We need the cover of a survey quadcopter's hull, which also clamps its four arms. Datum: centre of the hull's underside, x forward, z up.
- Hull rim at z 33: 134 × 84 mm, 10 mm corners, 2.2 mm wall, with diagonal stubs out to radius 100. Two heat sinks in its end walls reach z 32.6.
- Arm roots on the diagonals: 22 mm wide with 4.25 mm corners, top at z 35.5, radius 56 to 100, flaring 1.2 mm over the last 3. M4 screws with 12 mm washers at radii 64 and 90, 1.5 mm towards the aircraft's nearer side. A landing puts 875 N on the outer one.
- On top, at z 38: flight controller, M3 on a central 30.5 mm square; pod carrier, M3 at x 52 and 62, y ±25; canopy with inner walls at y ±29.2, M3 from the sides at x ±28, z 43.5.
- Cables rise at x ±29.
- Fuse, 10.5 × 15 mm, centred at x −105, y −19.5, z 30.5, leaning 19° forward; a 4.3 mm lead 12 mm to its left.

Dripping water; 50 a year.

The deck has many odd interfaces and only 50 are needed, so I print it in PA12 and let one piece carry them all.

The skin is 2.2 mm thick, and 2.5 mm over the arm roots. It bears directly on them at z 35.5, and 2 mm bosses make 4.5 mm of nylon under each M4 washer. At 875 N the washer presses with 875 / 96 = 9 MPa. The pockets leave 0.25 mm a side around the arm roots.

Ribs 3 mm wide run along y ±25, below the pod carrier's screws, and a solid sill spans each heat sink, where the hull's end wall is cut away. Side lips reach 2 mm into the hull to locate the deck.

M3 screws go into heat-set inserts. Four lugs, 10 mm high, take the canopy's side screws. The two cable slots have 2.5 mm rims, so water lying on the deck stays out of the hull. At the rear, a 4.5 mm thick tail holds the fuse in a clip whose mouth is 1 mm narrower than the fuse.

The model, in FreeCAD:

```python
"""Deck."""

import math
import FreeCAD as App
import Part
from FreeCAD import Vector


def pos(x, y=0, z=0):
    return App.Placement(Vector(x, y, z), App.Rotation())


def turn(angle):
    return App.Placement(Vector(0, 0, 0), App.Rotation(Vector(0, 0, 1), angle))


def grid(length, width, x=0):
    return [pos(x + i * length / 2, j * width / 2) for i in (1, -1) for j in (1, -1)]


M3_CLEAR = 3.4
M4_LOOSE = 4.6
INSERT_D = 4
INSERT_L = 4
BOSS_D = 8
PRINT_PLAY = 0.25
LIP_T = 1.2
COAMING_H = 2.5
HALF_SPAN = 208
REACH = HALF_SPAN * math.sqrt(2)
CORNERS = (45, 135, 225, 315)  # front left, rear left, rear right, front right
HULL_Z = 190
HULL_L, HULL_W, HULL_H, HULL_R, HULL_WALL = 134, 84, 38, 10, 2.2
SPLIT = 33  # the deck lies on the hull here
ROOT_R = 100  # the arms part from the hull here to suit the printer's room
STUB_ROWS = ((40, 38, 0, 3), (54, 33, 0, 4), (76, 28.6, 5, 7), (ROOT_R, 27.5, 7.5, 7))  # radius, width, underside, corner
ARM_ROOT = (ROOT_R - REACH + 0.1, 27.5, -42.5, -12, 7)  # x, width, bottom, top, corner
TANG_R, TANG_W, TANG_Z, TANG_TOP, TANG_CORNER, TANG_FLARE = 56, 22, 12, 35.5, 4.25, (3, 1.2)
TANG_SCREWS = (64, 90)
TANG_SCREW_Y = 1.5
TANG_BOSS = (14, 2)
FLIGHT_HOLES = 30.5
DECK_T, DECK_RIB, DECK_SILL, DECK_SLOT_X, DECK_SLOT = 2.2, 3, 40, 29, (11, 32)
CANOPY_W = 62
WALL = 1.8
LUG_X = 28
LUG_Z = 5.5
LUG = (8, 6, 10)
LEAD_D = 4.3
LEAD_Y = -16
FUSE_PLACE = App.Placement(Vector(-105, LEAD_Y - 3.5, 220.5), App.Rotation(Vector(0, 1, 0), 19))
FUSE, RETURN_Y = (10.5, 15, 43), 12  # the minus lead runs beside the fuse
FUSE_BARB = 0.5
POST_Y = 25
RAIL_SCREWS = grid(10, 2 * POST_Y, 57)


def at(shape, places):
    """Copies of a shape, one at each place."""
    return [shape.transformed(place.toMatrix()) for place in places]


def rod(d, z0, z1):
    """A cylinder along z."""
    return Part.makeCylinder(d / 2, z1 - z0, Vector(0, 0, z0))


def block(x0, x1, y0, y1, z0, z1):
    return Part.makeBox(x1 - x0, y1 - y0, z1 - z0, Vector(x0, y0, z0))


def rounded(length, width, radius):
    """The outline of a rectangle with round corners, centred in XY."""
    x, y = length / 2 - radius, width / 2 - radius
    arcs = []
    for k, (cx, cy) in enumerate(((x, y), (-x, y), (-x, -y), (x, -y))):
        angles = [math.radians(90 * k + a) for a in (0, 45, 90)]
        arcs.append(Part.Arc(*[Vector(cx + radius * math.cos(a), cy + radius * math.sin(a), 0) for a in angles]))
    edges = []
    for k in range(4):
        edges.append(Part.LineSegment(arcs[k - 1].EndPoint, arcs[k].StartPoint).toShape())
        edges.append(arcs[k].toShape())
    return Part.Wire(edges)


def slab(length, width, radius, z0, z1):
    """A block with round upright corners."""
    face = Part.Face(rounded(length, width, radius)).translated(Vector(0, 0, z0))
    return face.extrude(Vector(0, 0, z1 - z0))


def beam(rows):
    """A loft along x through rounded rectangles (x, width, bottom, top, corner)."""
    upright = App.Rotation(Vector(1, 1, 1), 120)  # x to y, y to z
    wires = []
    for x, width, z0, z1, corner in rows:
        place = App.Placement(Vector(x, 0, (z0 + z1) / 2), upright)
        wires.append(rounded(width, z1 - z0, corner).transformed(place.toMatrix()))
    return Part.makeLoft(wires, True, True)


def hull_skin():
    skin = slab(HULL_L, HULL_W, HULL_R, 0, HULL_H)
    skin = skin.makeFillet(2.5, [e for e in skin.Edges if abs(e.CenterOfMass.z - HULL_H) < 0.01])
    stub = beam([(r, width, under, HULL_H, corner) for r, width, under, corner in STUB_ROWS])
    return skin.fuse(at(stub, map(turn, CORNERS))).removeSplitter()


def insert_hole(z):
    """Seat of a heat-set insert that goes down from z, with room for the screw's tip."""
    seat = rod(INSERT_D, z - INSERT_L, z)
    return seat.fuse(rod(M3_CLEAR, z - INSERT_L - 1.5, z - INSERT_L))


def tang_form(play=0):
    """An arm's tang along x from the hull's centre, flared at the shoulder; with play, its pocket."""
    length, flare = TANG_FLARE
    rows = ((TANG_R - 2 * play, 0), (ROOT_R - length - 2 * play, 0), (ARM_ROOT[0] + REACH, flare))
    return beam([(r, TANG_W + 2 * (play + more), TANG_Z - more, TANG_TOP + more, TANG_CORNER + more) for r, more in rows])


TANG_HOLES = [turn(a) * pos(r, TANG_SCREW_Y * (-1) ** k) for k, a in enumerate(CORNERS) for r in TANG_SCREWS]
FLIGHT_POSTS = grid(FLIGHT_HOLES, FLIGHT_HOLES)
LUG_SCREWS = [
    App.Placement(Vector(x, side * CANOPY_W / 2, LUG_Z), App.Rotation(Vector(1, 0, 0), -side * 90))
    for side in (1, -1)
    for x in (LUG_X, -LUG_X)
]
LUG_FACE = -WALL - PRINT_PLAY


def hull_room(z0, z1):
    room = slab(HULL_L - 2 * HULL_WALL, HULL_W - 2 * HULL_WALL, HULL_R - HULL_WALL, z0, z1)
    corner = block(TANG_R - PRINT_PLAY, ROOT_R, -TANG_W / 2 - 3.5, TANG_W / 2 + 3.5, z0, z1)
    return room.cut(at(corner, map(turn, CORNERS)))


deck = hull_skin().common(block(-ROOT_R, ROOT_R, -ROOT_R, ROOT_R, SPLIT, 2 * HULL_H))
deck = deck.cut(hull_room(SPLIT, HULL_H - DECK_T))

for side in (1, -1):  # lips that locate it in the hull
    y = side * (HULL_W / 2 - HULL_WALL - PRINT_PLAY)
    lip = block(-16, 16, min(y, y - side * 1.5), max(y, y - side * 1.5), SPLIT - 2, HULL_H - 1)
    deck = deck.fuse(lip).removeSplitter()

# ribs, and a solid sill over each heat sink
rib = block(1 - HULL_L / 2, HULL_L / 2 - 1, -DECK_RIB / 2, DECK_RIB / 2, SPLIT, HULL_H - 1)
deck = deck.fuse(at(rib, [pos(0, -POST_Y), pos(0, POST_Y)])).removeSplitter()
deck = deck.fuse(block(-DECK_RIB / 2, DECK_RIB / 2, -POST_Y, POST_Y, SPLIT, HULL_H - 1)).removeSplitter()
sill = block(DECK_SILL, HULL_L / 2 - 1, -HULL_W / 2 + HULL_R, HULL_W / 2 - HULL_R, SPLIT, HULL_H - 1)
deck = deck.fuse(at(sill, [turn(0), turn(180)])).removeSplitter()

pocket = tang_form(PRINT_PLAY)
deck = deck.cut(at(pocket, map(turn, CORNERS)))

# tail that holds the fuse and the minus lead
tail = slab(64, FUSE[1] + 12, 1.5, SPLIT, HULL_H - 0.5).translated(Vector(-80, LEAD_Y, 0))
deck = deck.fuse(tail).removeSplitter()

posts = FLIGHT_POSTS + RAIL_SCREWS
deck = deck.fuse(at(rod(BOSS_D, SPLIT, HULL_H - 1), posts)).removeSplitter()
deck = deck.cut(at(insert_hole(HULL_H), posts))

# the canopy is screwed to these from the sides
lug = slab(LUG[0], LUG[1], 1, HULL_H - 1, HULL_H + LUG[2])
deck = deck.fuse(at(lug, grid(2 * LUG_X, CANOPY_W + 2 * LUG_FACE - LUG[1]))).removeSplitter()
lug_screws = [pos(0, 0, HULL_H) * s for s in LUG_SCREWS]
deck = deck.cut(at(insert_hole(LUG_FACE), lug_screws))
deck = deck.cut(at(rod(M3_CLEAR, LUG_FACE - LUG[1], LUG_FACE), lug_screws))

deck = deck.fuse(at(rod(TANG_BOSS[0], HULL_H - 1, HULL_H + TANG_BOSS[1]), TANG_HOLES)).removeSplitter()
deck = deck.cut(at(rod(M4_LOOSE, SPLIT, HULL_H + TANG_BOSS[1]), TANG_HOLES))

# cable ways, with a rim that keeps water on the floor out of them
ways = [pos(-DECK_SLOT_X), pos(DECK_SLOT_X)]
rim = slab(DECK_SLOT[0] + 2 * LIP_T, DECK_SLOT[1] + 2 * LIP_T, 3 + LIP_T, HULL_H - 1, HULL_H + COAMING_H)
deck = deck.fuse(at(rim, ways)).removeSplitter()
deck = deck.cut(at(slab(DECK_SLOT[0], DECK_SLOT[1], 3, SPLIT, HULL_H + COAMING_H), ways))

# clip and notch, both open to the rear
fuse_place = pos(0, 0, -HULL_Z) * FUSE_PLACE
clip = slab(FUSE[0], FUSE[1], 1.5, -10, 15)
mouth = block(-FUSE[0] - 2, 0, FUSE_BARB - FUSE[1] / 2, FUSE[1] / 2 - FUSE_BARB, -10, 15)
notch = slab(20, LEAD_D + 2 * PRINT_PLAY, 2, -10, 15).translated(Vector(-5, RETURN_Y, 0))
for tool in (clip, mouth, notch):
    deck = deck.cut(tool.transformed(fuse_place.toMatrix()))

result = deck.removeSplitter()
Part.show(result)
```
